- Job: turns the lead screw of a micro servo, 4.1 times slower than the motor.
- Datum: front face of the screw's thrust flange; forward is away from it.
- Seat: knurled bronze, 0.8 mm across, 1.5 mm long, ending at the flange (1.4 mm across).
- Pinion: 10 teeth, module 0.16, 20°, shift +0.35, tip diameter 2.0 mm, no backlash of its own. Full teeth from 0.03 to 1.53 mm forward. Centres 4.08 mm, up to 0.07 mm closer or wider.
- Motor's nose: 1.5 mm across on the pinion's axis, ending 0.17 mm behind the datum. The screw floats 0.1 mm either way.
- Load: 0.36 mNm at stall, up to 15,000 rpm, reversing; humid air.
- Quantity: 100,000 a year.

A ratio of 4.1 to a 10-tooth pinion means 41 teeth, and the shift is −0.35 to match. The gear carries all 0.06 mm of backlash. Centres that close by 0.07 mm use about 0.05 mm of it. Centres 0.07 mm wider still leave a contact ratio of 1.0. The roots are deep, 1.5 modules, so the pinion's tips stay clear.

Tooth load is about 0.1 N, so the gear is moulded nylon with teeth 1.0 mm wide.

The tips reach within 0.7 mm of the pinion's axis, in line with the motor's nose. Teeth right against the flange would pass the nose by 0.17 mm, and float could take 0.1 of that. A hub 0.5 mm long moves them forward. It also lengthens the grip on the knurl to 1.5 mm. The hub is 1.8 mm across, blended into the web with a 0.25 mm radius.

The 0.75 mm bore presses onto the 0.8 mm seat, and a 0.1 mm chamfer starts it.

The model, in CadQuery:

```python
"""Gear. Its front face is z = 0, and z runs back: the hub ends on the datum, the flange's front face, at z = 1.5."""

from math import acos, cos, pi, radians, sin, tan
import cadquery as cq

MODULE = 0.16
GEAR_TEETH = 41
PRESSURE_ANGLE = 20
PINION_SHIFT, BACKLASH = 0.35, 0.06  # the gear takes the opposite shift and all the backlash
DEDENDUM = 1.5
GEAR_W, GEAR_HUB_D, GEAR_HUB_L, GEAR_HUB_R = 1.0, 1.8, 0.5, 0.25
GEAR_BORE = 0.75
LEAD_IN = 0.1  # on the bore


def teeth_outline(teeth, shift, addendum=1, backlash=0):
    """An involute spur gear's outline with deep, full round roots, and a tooth on +x."""
    pitch_r = MODULE * teeth / 2
    base_r = pitch_r * cos(radians(PRESSURE_ANGLE))
    tip_r, root_r = pitch_r + MODULE * (addendum + shift), pitch_r - MODULE * (DEDENDUM - shift)
    thickness = MODULE * (pi / 2 + 2 * shift * tan(radians(PRESSURE_ANGLE))) - backlash

    def involute(r):
        angle = acos(min(base_r / r, 1))
        return tan(angle) - angle

    def half_tooth(r):
        return thickness / (2 * pitch_r) + involute(pitch_r) - involute(r)

    def polar(r, angle):
        return r * cos(angle), r * sin(angle)

    def flank(r, tooth, side):
        return polar(r, 2 * pi * tooth / teeth + side * half_tooth(r))

    half_gap = pi / teeth - half_tooth(base_r)
    foot_r = root_r * cos(half_gap) / (1 - sin(half_gap))  # where the round root ends
    mid_r = (foot_r + tip_r) / 2
    outline = cq.Workplane("XY").moveTo(*flank(foot_r, 0, -1))
    for tooth in range(teeth):
        outline = (
            outline.threePointArc(flank(mid_r, tooth, -1), flank(tip_r, tooth, -1))
            .threePointArc(polar(tip_r, 2 * pi * tooth / teeth), flank(tip_r, tooth, 1))
            .threePointArc(flank(mid_r, tooth, 1), flank(foot_r, tooth, 1))
            .threePointArc(polar(root_r, 2 * pi * (tooth + 0.5) / teeth), flank(foot_r, tooth + 1, -1))
        )
    return outline.close()


result = (
    teeth_outline(GEAR_TEETH, -PINION_SHIFT, backlash=BACKLASH)
    .extrude(GEAR_W)
    .faces(">Z")
    .workplane(origin=(0, 0, 0))
    .circle(GEAR_HUB_D / 2)
    .extrude(GEAR_HUB_L)
    .edges(cq.selectors.NearestToPointSelector((0, 0, GEAR_W)))
    .fillet(GEAR_HUB_R)
    .faces(">Z")
    .workplane(origin=(0, 0, 0))
    .hole(GEAR_BORE)
    .faces(">Z")
    .edges(cq.selectors.RadiusNthSelector(0))
    .chamfer(LEAD_IN)
)
```
